Each front fork of a combat robot swings in a bracket that fills the space between a frame plate and the side armour. Please design that bracket; we need two a year.

Places are u/v, forward and up from the floor under the rear axle. The two plates are 70 mm apart. M5 screws come through both at u 334, v 22.5, 39.75 and 57, and must hold in your part. The plates end by u 351, and a wheel reaches forward to u 311.

The fork pin is 10 mm, at 376/46, and stands out at both sides for clips. On it sit the fork, 19.05 mm thick, and two spacers of 8.5 mm. The fork swings 15° down and 40° up. Its heel then needs a stop face 20 mm behind the pin, which it meets 15 mm below or 17.5 mm above pin height.

Prised up, the fork presses that face with 1.4 kN.

Two lugs, a stop face and screw seats on both flanks make a shape that is slow to mill and easy to print, so it is sintered in PA12.

The lugs are 16.5 mm thick and leave 37 mm between them for fork and spacers. The pin's 1.4 kN is shared by both, so each bore sees 700/(10 × 16.5) = 4 MPa.

The stop is a web 11 mm thick and 66 mm high, with its face at u 356. Behind it the part is open between two 12.5 mm arms. Over that 45 mm span the heel gives 1,400 × 45/4 = 15,750 N mm. The full height does not share this, for the heel presses 13.5 mm below the web's top edge. Spread at 45° toward the arms, the load takes in 13.5 mm above the heel and 22.5 mm below it, so the stress is about 15,750/(36 × 11²/6) = 22 MPa. Sintered PA12 breaks at about 45 MPa, so the web holds with a factor of two. A sloping brow stiffens the top of the web, above the heel's contact.

Threads cut in nylon wear with every change of a screw, so six brass M5 inserts are melted into 6.4 mm holes in the arms.

The part in CadQuery (millimetres):

```python
"""Clevis. Drawn in u and v; z = 0 is the middle of the wheel bay."""

import cadquery as cq

RIGHT, LEFT = -1, 1
SIDES = (RIGHT, LEFT)
LEAD_IN = 0.4
BAY = 70
FORK_PIN = (376, 46)
CLEVIS_V, CLEVIS_REAR, CLEVIS_WEB, CLEVIS_ARM, LUG_T = (11, 77), 320.5, (345, 356), 12.5, 16.5
LUG_OUTLINE = [(364, 77), (392.5, 63.5), (399.5, 46), (395, 31), (371, 11)]
CLEVIS_BROW, LUG_NOSE_R, LUG_FOOT_R = 10, 4, 15
CLEVIS_SCREWS = [(334, 39.75 + k * 17.25) for k in (-1, 0, 1)]
INSERT_D, INSERT_L = 6.4, 9.5  # the hole for an M5 heat-set insert with a knurl of 7.1
LUG_BORE = 10.3


def seat(body, side, points, d, depth):
    """Bores with a lead-in, from the outer face of one side."""
    face = cq.Plane(origin=(0, 0, side * BAY / 2), xDir=(1, 0, 0), normal=(0, 0, side))
    return (
        body.copyWorkplane(cq.Workplane(face))
        .pushPoints([(u, side * v) for u, v in points])  # local y is -v on the right
        .cskHole(d, d + 2 * LEAD_IN, 90, depth)
    )


low, high = CLEVIS_V
root, nose, front, chin, foot = LUG_OUTLINE

part = (
    cq.Workplane("XY", origin=(0, 0, -BAY / 2))
    .moveTo(*nose)
    .threePointArc(front, chin)
    .lineTo(*foot)
    .lineTo(CLEVIS_REAR, low)
    .lineTo(CLEVIS_REAR, high)
    .lineTo(*root)
    .close()
    .extrude(BAY)
)
for corner, radius in ((nose, LUG_NOSE_R), (chin, LUG_NOSE_R), (foot, LUG_FOOT_R)):
    part = part.edges(cq.selectors.NearestToPointSelector((*corner, 0))).fillet(radius)

# between the lugs
lug_gap = (
    cq.Workplane("XY", origin=(0, 0, -(BAY / 2 - LUG_T)))
    .polyline([
        (CLEVIS_WEB[1], low),
        (front[0] + 5, low),
        (front[0] + 5, high),
        (root[0] - 1, high),
        (CLEVIS_WEB[1], high - CLEVIS_BROW),
    ])
    .close()
    .extrude(BAY - 2 * LUG_T)
)
# between the arms
arm_gap = cq.Workplane("XY", origin=(CLEVIS_REAR, (low + high) / 2, 0)).box(
    CLEVIS_WEB[0] - CLEVIS_REAR, high - low, BAY - 2 * CLEVIS_ARM, centered=(False, True, True)
)
part = part.cut(lug_gap).cut(arm_gap)

for side in SIDES:
    part = seat(part, side, [FORK_PIN], LUG_BORE, BAY / 2)
    part = seat(part, side, CLEVIS_SCREWS, INSERT_D, INSERT_L + 1.5)

result = part
```
